- Closes one end of a gripper's air cylinder. The housing's bore is open along its underside, so this part must hold the air by itself.
- Housing seat: 22 mm bore, 18 mm deep, ending on a shoulder of 20.8 mm inside diameter. All distances below run outward from that shoulder.
- An 11 mm wide keyway passes through the shoulder on one side and sets the angle.
- A 3 mm spring pin crosses the housing 15.1 mm out and 5 mm off the axis, on the keyway's side.
- Piston: 19.8 mm, with an O-ring made for a 20 mm cylinder. The ring's groove comes within 2.3 mm of the shoulder, and the piston must land 12.5 mm out.
- Air fitting: M5 × 0.8, on the axis.
- Up to 8 bar, 50 °C, constant cycling.
- It may stand up to 3 mm out of the housing.
- 4,000 a year.

With no sealed bore around it, the cap has to be a cup: wall and end in one piece of 6061-T6. It is turned, so that bore and outside are cut in one chucking, then hard anodised and polished inside for the O-ring.

The outside is 21.94 mm and the bore 20 mm, which leaves a 0.97 mm wall. At 8 bar the hoop stress is 0.8 × 10 / 0.97 = 8 MPa. A 20° lead-in, 1 mm long, lets the O-ring enter without being cut, and the groove still stays 1.3 mm inside the true bore.

The floor lies 12.5 mm from the rim to stop the piston. The 6 mm base behind it holds the M5 thread and the cross hole, with 1 mm of metal between the two, so the pin's hole doesn't leak. A tongue 10.9 mm wide and 2 mm long enters the keyway and lines that hole up with the housing's.

CAD program (build123d, mm):

```python
"""Cylinder cap. Its face lies on z = 0 and the cup hangs below it; the tongue and the cross hole lie toward -x."""

from math import radians, tan
from build123d import *

BODY_W = 45
EDGE_BREAK = 0.3
BORE_AT, BORE_D = 18, 22
SHOULDER_X = 4.5
KEYWAY_W = 11
RETAINER_X, RETAINER_AT = 19.6, 13
M5 = 5
CAP_PROUD = 0.5
CAP_BASE, CAP_PLAY = 6, 0.06
CYLINDER_D = 20  # hard anodised, then polished to Ra 0.4
SEAL_LEAD_L, SEAL_LEAD_ANGLE = 1, 20
TONGUE_L, TONGUE_PLAY, TONGUE_LEAD = 2, 0.1, 0.5  # enters the keyway and clocks the cap within 0.3 degree
SPOT_FACE_Y, RETAINER_MOUTH = 8.5, 3.6  # square start and lead-in at each end of the cross hole
RETAINER_D = 3
CAP_FACE_X = BODY_W / 2 + CAP_PROUD
CAP_L = CAP_FACE_X - SHOULDER_X
CAP_MOUTH_D = CYLINDER_D + 2 * SEAL_LEAD_L * tan(radians(SEAL_LEAD_ANGLE))
SIDES = (-1, 1)
UP = (Align.CENTER, Align.CENTER, Align.MIN)


def corners(sketch, *points):
    """The sketch's corners nearest to these points."""
    return [sketch.vertices().sort_by_distance(Vector(point))[0] for point in points]


outer, inner, mouth = (BORE_D - CAP_PLAY) / 2, CYLINDER_D / 2, CAP_MOUTH_D / 2
hole_x, hole_z = RETAINER_AT - BORE_AT, RETAINER_X - CAP_FACE_X
with BuildPart() as cap:
    # tongue: a segment of the wall that runs on past the rim
    with BuildSketch(Plane.XZ) as wall:
        with Locations((mouth, -CAP_L - TONGUE_L)):
            Rectangle(outer - mouth, TONGUE_L + EDGE_BREAK, align=(Align.MIN, Align.MIN))
        chamfer(corners(wall, (outer, -CAP_L - TONGUE_L)), EDGE_BREAK)
    revolve(axis=Axis.Z)
    with BuildSketch(Plane.YZ) as flanks:
        Rectangle(KEYWAY_W - TONGUE_PLAY, CAP_L + TONGUE_L, align=(Align.CENTER, Align.MAX))
        chamfer(flanks.vertices().group_by(Axis.Y)[0], TONGUE_LEAD)
    extrude(amount=-BORE_D, mode=Mode.INTERSECT)

    with BuildSketch(Plane.XZ) as section:
        Polygon((0, 0), (0, -CAP_BASE), (inner, -CAP_BASE), (inner, SEAL_LEAD_L - CAP_L), (mouth, -CAP_L), (outer, -CAP_L), (outer, 0), align=None)
        chamfer(section.vertices().group_by(Axis.X)[-1], EDGE_BREAK)
    revolve(axis=Axis.Z)
    Hole(M5 / 2, CAP_BASE)  # air port M5 x 0.8, for a push-in fitting
    with Locations(*[Plane((hole_x, side * SPOT_FACE_Y, hole_z), z_dir=(0, side, 0)) for side in SIDES]):
        CounterSinkHole(RETAINER_D / 2, RETAINER_MOUTH / 2, SPOT_FACE_Y, 90)
        Cylinder(RETAINER_MOUTH / 2, outer, align=UP, mode=Mode.SUBTRACT)

result = cap.part
```
